This part separates the two stages of an oil-immersed rotary vane vacuum pump (3,000 a year), carries both rotors' inner journals, and passes gas and oil across. In mm from the shaft, u towards the inlet and v up, the stators on either face are 72 wide from v −36 to 34, and share five M5 screws on a Ø63 circle centred at v −3.5 (one at its top), two Ø5 dowels at (28, −21) and (−29, −19) and a Ø3 oil gallery at (30.5, −2). Ø21.97 journals, each 10 long and loaded by up to 138 N, enter from both faces with 4 between them for a drive link; gas passes from (−12, 20) on the first-stage face to (12, 20) on the other, metered oil enters the second stage at (−23, −2), and M4 screws at u 21 and 29 hold an oil dam on top.

Two 10 mm journals and the 4 mm between them make the plate 24 mm thick. It is cast iron, ground on both faces, because the rotors' ends run against them. One straight 22 mm bore serves both journals and keeps them on one axis. Even with the full load on one journal, the pressure is 138 / (22 × 10) = 0.63 MPa.

The gas port has to move 24 mm sideways through 24 mm of iron, so it is a 7 mm hole at 45°. It passes between the bearing and the top screw. An 8 mm spot face gives the drill a square start.

A 3.3 mm cross drilling takes oil from the gallery to the space between the journals. A second one leads on to a 0.8 mm jet, which meters the oil into the second stage. A boss round the gallery reaches out to 39 mm, so that the plug in the first drilling stops short of the gallery.

The model, in build123d:

```python
"""Middle plate."""

from math import cos, radians, sin
from build123d import *

PITCH = {3: 0.5, 4: 0.7, 5: 0.8, 6: 1}  # ISO 261 coarse
THREAD_DEPTH = {4: 9, 6: 14}
STOCK = 2  # on cast faces that are machined
OFFSET = 3.5
MIDDLE_T = 24
STACK_TOP, STACK_W, STACK_BOTTOM, STACK_CIRCLE = 34, 72, -36, 63
STACK_SCREWS = [(STACK_CIRCLE / 2 * sin(radians(a)), STACK_CIRCLE / 2 * cos(radians(a)) - OFFSET) for a in range(0, 360, 72)]
DOWELS, DOWEL_D = [(28, -21), (-29, -19)], 5  # uneven, so that each piece fits one way
DRIVE_W = 78
INNER_D = 22
PORT_U = 12
PORT_V = 20
PORT_D = 7
PORT_SPOT_D, PORT_SPOT_L = 8, 4.5  # the spot face on which the slanted transfer port's drill starts
REED_SCREWS = (21, 29)
DAM_THREAD = 11
OIL_V, GALLERY_D, OIL_JET_D, OILWAY_D, OILWAY_TAP = -2, 3, 0.8, 3.3, 6
GALLERY = (30.5, OIL_V)
OIL_JET = (-23, OIL_V)
MIDDLE_WAY, JET_WAY = (DRIVE_W / 2, 9, MIDDLE_T / 2), (-STACK_W / 2, -9, 9.5)


def facing(way, *points):
    return Locations(*[Plane(point, z_dir=way) for point in points])


def tapped(d, depth=None):
    depth = depth or THREAD_DEPTH[d]
    Hole(d / 2, depth)
    Hole((d - PITCH[d]) / 2, depth + 3 * PITCH[d])


def stack_casting(thickness, stock=0):
    """The common outline of the stators, middle plate and end cover, with stock on the faces that are cut."""
    half = [(22, STACK_BOTTOM), (STACK_W / 2, -24), (STACK_W / 2, STACK_TOP + STOCK)]
    with BuildPart() as casting:
        with BuildSketch(Plane.XY.offset(-stock)) as outline:
            Polygon(*half, *[(-u, v) for u, v in reversed(half)], align=None)
            with Locations(GALLERY):
                Circle(DRIVE_W / 2 - GALLERY[0])
            fillet(outline.vertices().filter_by(lambda corner: corner.Y < STACK_TOP and corner.X < STACK_W / 2 + 1), 6)
        extrude(amount=thickness + 2 * stock, taper=1)
    return casting.part


def stack_piece(thickness, gallery_depth=None):
    add(stack_casting(thickness))
    split(bisect_by=Plane.XZ.offset(-STACK_TOP))
    with Locations(*STACK_SCREWS):
        Hole(2.75)
    with Locations(*DOWELS):
        Hole(DOWEL_D / 2)
    with Locations((*GALLERY, thickness)):
        Hole(GALLERY_D / 2, gallery_depth)


def oilway(start, end, z):
    with facing((start, 0, 0), (start, OIL_V, z)):
        Hole(2, OILWAY_TAP)
        Hole(OILWAY_D / 2, abs(start - end))


def on_top(z, *places):
    return facing((0, 1, 0), *[(u, STACK_TOP, z) for u in places])


with BuildPart() as plate:
    stack_piece(MIDDLE_T)
    Hole(INNER_D / 2)
    oilway(*MIDDLE_WAY)  # the oil passes round the link on its way to the jet
    oilway(*JET_WAY)
    with Locations(OIL_JET):  # a vane always stands between this jet and the low stage's inlet
        Hole(OIL_JET_D / 2, JET_WAY[2])
    with facing((-2 * PORT_U, 0, MIDDLE_T), (-PORT_U, PORT_V, MIDDLE_T)):  # from the high outlet to the low inlet
        CounterBoreHole(PORT_D / 2, PORT_SPOT_D / 2, PORT_SPOT_L)
    with on_top(MIDDLE_T / 2, *REED_SCREWS):
        tapped(4, DAM_THREAD)

result = plate.part
```
